Below a concrete printer's nozzle drive, a toothed belt runs in the open. Fingers and wet concrete must be kept out. Use the nozzle tube's axis and the drive plate's underside as datums.

- The belt loop reaches 58 mm behind the axis and 175 mm in front of it, and 58 mm to each side. The pulley's lowest point is 56 mm down.
- The nozzle's socket turns below, with its top 70 mm down.
- The tube, 75 mm across, passes down through the shield. Shield and drive plate can shift together by 2 mm along the belt.
- The drive plate is 12 mm thick. In front, a 2 mm guard covers its sides, with outer faces 67 mm off the middle. M6 threads in the plate's edges are 6 mm up, at 110 and 170 mm to the front. Further back the plate is 170 mm wide.
- A separate plate closes the front end, 202 mm from the axis.
- Removed for belt changes, after the nozzle and its socket, which is 120 mm across; hosed daily. 20 a year.

There are only 14 mm between pulley and socket, so the floor has to be thin and flat. I bend a trough from 2 mm stainless 304: its underside is 64 mm down, which leaves 6 mm to the socket and 6 mm to the pulley.

The sides stand 135 mm apart inside and leave 9.5 mm beside the belt. The guard is 134 mm wide: at 134 mm inside, the sides would have no play and jam on it once there is powder on them. The 0.5 mm on each side is drawn shut by the screws. The trough is thus 139 mm wide outside, and I ask the front plate's designer to make that plate 139 mm wide too, instead of 138 mm. In front the sides rise 20 mm past the plate's underside and take four M6 screws, which hold guard and shield together. From 95 mm in front of the axis backward they stop 1 mm below the plate, because it is wider there.

The tube's hole is 81 mm. That gives a 3 mm gap, and still 1 mm when the drive is shifted to tension the belt. The trough ends 70 mm behind the axis, and the belt runs 12 mm inside this end. Left open, it would be a hole 135 mm wide and 62 mm high, which keeps out neither fingers nor concrete. So I weld a 2 mm plate across it, as wide as the trough and 57 mm high, from 4 mm above the floor to 1 mm below the drive plate. Water drains through the 4 mm slot, which is too narrow for a finger. With the drive shifted, the belt still clears this plate by 10 mm. Rear and front plate are welded on before powder coating.

The part in CadQuery (millimetres):

```python
"""Belt shield. The tube's axis is Z, the drive plate's underside lies at Z = 505, and the front is toward -Y."""

import cadquery as cq

CLEAR = {3: 3.4, 4: 4.5, 5: 5.5, 6: 6.6, 8: 9, 10: 11, 12: 13.5, 16: 17.5}
COVER_T = 2
FLANGE_T = 12
BLOCK_Z = 517
BEARING = (75, 105, 16)
NOSE_HALF = 65
NOSE_FRONT = -195
GUARD_SCREWS = (-110, -170)
SHIELD_Z = 441
GUARD_PLAY = 0.5  # on each side of the guard, for the powder and the bends' scatter
DRAIN_H = 4  # the slot under the rear plate, too narrow for a finger


def block(x0, x1, y0, y1, z0, z1):
    return cq.Workplane("XY", origin=(x0, y0, z0)).box(x1 - x0, y1 - y0, z1 - z0, centered=False)


x, top = NOSE_HALF + 1.5 * COVER_T + GUARD_PLAY, BLOCK_Z + 8
outer, inner = x + COVER_T / 2, x - COVER_T / 2
front, rear = NOSE_FRONT - 7, 70

# bent sheet; the inner radius is one thickness
channel = block(-inner, inner, front, rear, SHIELD_Z + COVER_T, top).edges("|Y and <Z").fillet(COVER_T)
shield = (
    block(-outer, outer, front, rear, SHIELD_Z, top)
    .edges("|Y and <Z")
    .fillet(2 * COVER_T)
    .cut(channel)
)

shield = shield.cut(block(-2 * x, 2 * x, -95, 80, BLOCK_Z - FLANGE_T - 1, top + 1))
shield = shield.union(
    block(-outer, outer, rear, rear + COVER_T, SHIELD_Z + COVER_T + DRAIN_H, BLOCK_Z - FLANGE_T - 1)
)  # rear plate, welded on

bearing_hole = cq.Workplane("XY", origin=(0, 0, SHIELD_Z)).circle((BEARING[0] + 6) / 2).extrude(COVER_T)
screw_holes = (
    cq.Workplane("YZ")
    .pushPoints([(y, BLOCK_Z - FLANGE_T / 2) for y in GUARD_SCREWS])
    .circle(CLEAR[6] / 2)
    .extrude(2 * x, both=True)
)

result = shield.cut(bearing_hole).cut(screw_holes)
```
